A floor robot's brush roller is lifted out for cleaning and must find its drive again when it goes back. This part sits in the roller's driven end and takes the torque. Sizes in mm, measured from the end face of the roller's core.
- The core is an ABS tube of 19 outside diameter, with a seat 14.4 in diameter and 7 deep.
- In the floor of that seat are three blind holes, 2.5 in diameter and 2.5 deep, evenly spaced on a radius of 5.2, each midway between two of the brush's last three tufts.
- The drive ends in a 4.1 square with a pointed tip, which reaches 3.2 into the core. The user slides the roller onto it by feel.
- The fixed bearing housing stands 3.5 outside the core's end. The fixed wall round it, with an opening 16.7 wide, stands 2.3 outside, and the round shoulder behind the drive's square, 5.8 in diameter, 1.4 outside.
- 1,300 rpm; 0.05 N m in use and 0.2 N m when jammed.
- It stays in the core for life. 100,000 a year.

A press fit alone might creep in ABS, so I let shape carry the torque. Three dogs, 2.4 mm in diameter and 2.2 mm long, enter the holes in the seat's floor. A jam loads each with 0.2 / (3 × 0.0052) = 13 N, about 3 MPa in shear. The press then only has to keep the plug in. It is 0.09 mm on the diameter at 3 mm from the core's end; the draft of 0.6° makes it 0.15 mm at the flange and about 0.01 mm at the inner end.

Acetal is tough and slippery, which helps a socket that is slid on and off. The square socket measures 4.25 mm, and a 45° funnel at its mouth leads the drive in.

An 18 mm flange, 1.2 mm thick, stops the plug at the core's end and stays 2.3 mm off the bearing housing, 1.1 mm off the wall round it and 0.2 mm off the drive's shoulder. That last gap leaves no room for a thicker flange. From the inner end a ring is cored out between socket and rim, so the walls stay thin and the seat moulds round. Mould parting and gate are at the flange, away from the press fit.

The model, in FreeCAD:

```python
"""Drive plug. Pressed into the core, which three dogs turn; with the square socket of the drive.
Its axis is z. The core's end face lies at z = -72.2, and the core runs from there toward +z."""

from math import radians, tan

import FreeCAD as App
import Part
from FreeCAD import Vector

DRAFT, TALL = 1.0, 0.6  # degrees on short and on tall faces
LEAD_IN = 0.4  # chamfer on bores and spigots
CORE_D = 19
CORE_X = (-72.2, 70)
TUFTS = 13
TUFT_PITCH = 4.85
TUFT_TWIST = 8
TUFT_LEAD = 31
ROWS = 3
DOG_D = 2.4
DOG_R = 5.2
DOG_L = 2.2
SQUARE = 4.1


def tapered(size, z0, z1, taper, true_at=None):
    """Half the size at z0 and at z1, narrowing toward z1 by the taper (widening, if it is negative); the size is true at z0, or at true_at."""
    true_at = z0 if true_at is None else true_at
    way = 1 if z1 > z0 else -1
    return [size / 2 - way * (z - true_at) * tan(radians(taper)) for z in (z0, z1)]


def round_prism(d, z0, z1, taper=DRAFT, true_at=None, x=0):
    r0, r1 = tapered(d, z0, z1, taper, true_at)
    return Part.makeCone(r0, r1, abs(z1 - z0), Vector(x, 0, z0), Vector(0, 0, 1 if z1 > z0 else -1))


def square_prism(width, z0, z1, taper=DRAFT, true_at=None):
    """A square prism from z0 up to z1."""
    a, b = tapered(width, z0, z1, taper, true_at)
    wedge = Part.makeWedge(-a, z0, -a, -b, -b, a, z1, a, b, b)  # tapers along y
    return wedge.rotated(Vector(0, 0, 0), Vector(1, 0, 0), 90)


def turned(shape, angle):
    return shape.rotated(Vector(0, 0, 0), Vector(0, 0, 1), angle)


PLUG_D = 14.4
PLUG_L = 7
TUFT_PLACES = [(TUFT_LEAD - TUFT_TWIST * abs(k) + 360 / ROWS * row, k * TUFT_PITCH) for row in range(ROWS) for k in range(-TUFTS, TUFTS + 1)]  # the brush's tufts: degrees from -y toward -x, and z
DOGS = [-90 - angle - 180 / ROWS for angle, z in TUFT_PLACES if z == TUFT_PLACES[0][1]]  # of the plug, between the last tufts: degrees from +x

end = CORE_X[0]
tip = end + PLUG_L

# spigot with its chamfered end, and flange
plug = round_prism(PLUG_D + 0.09, end, tip, TALL, true_at=end + 3)
plug = plug.common(round_prism(PLUG_D - 2 * LEAD_IN, tip, end, -45))
flange = Part.makeCylinder((CORE_D - 1) / 2, 1.2, Vector(0, 0, end - 1.2))
plug = plug.fuse(flange).removeSplitter()

# ring-shaped pocket, interrupted by a land under each dog; the seams of its cones lie in the lands
top, floor = tip + 1, end + 0.6
ring = turned(round_prism(PLUG_D - 3.2, top, floor), DOGS[0])
core = turned(round_prism(8.4, top, floor, -DRAFT), DOGS[0])
lands = [turned(round_prism(DOG_D + 0.6, top, floor, -DRAFT, x=DOG_R), angle) for angle in DOGS]
plug = plug.cut(ring.cut([core] + lands))

dogs = [turned(round_prism(DOG_D, tip, tip + DOG_L, 5, x=DOG_R), angle) for angle in DOGS]
plug = plug.fuse(dogs).removeSplitter()

plug = plug.cut(square_prism(SQUARE + 0.15, end - 2, end + 4.6, TALL, true_at=end + 3))
plug = plug.cut(square_prism(SQUARE + 1.2, end - 1.2, end - 0.6, 45))  # leads the square in

result = plug.removeSplitter()
Part.show(result)
```
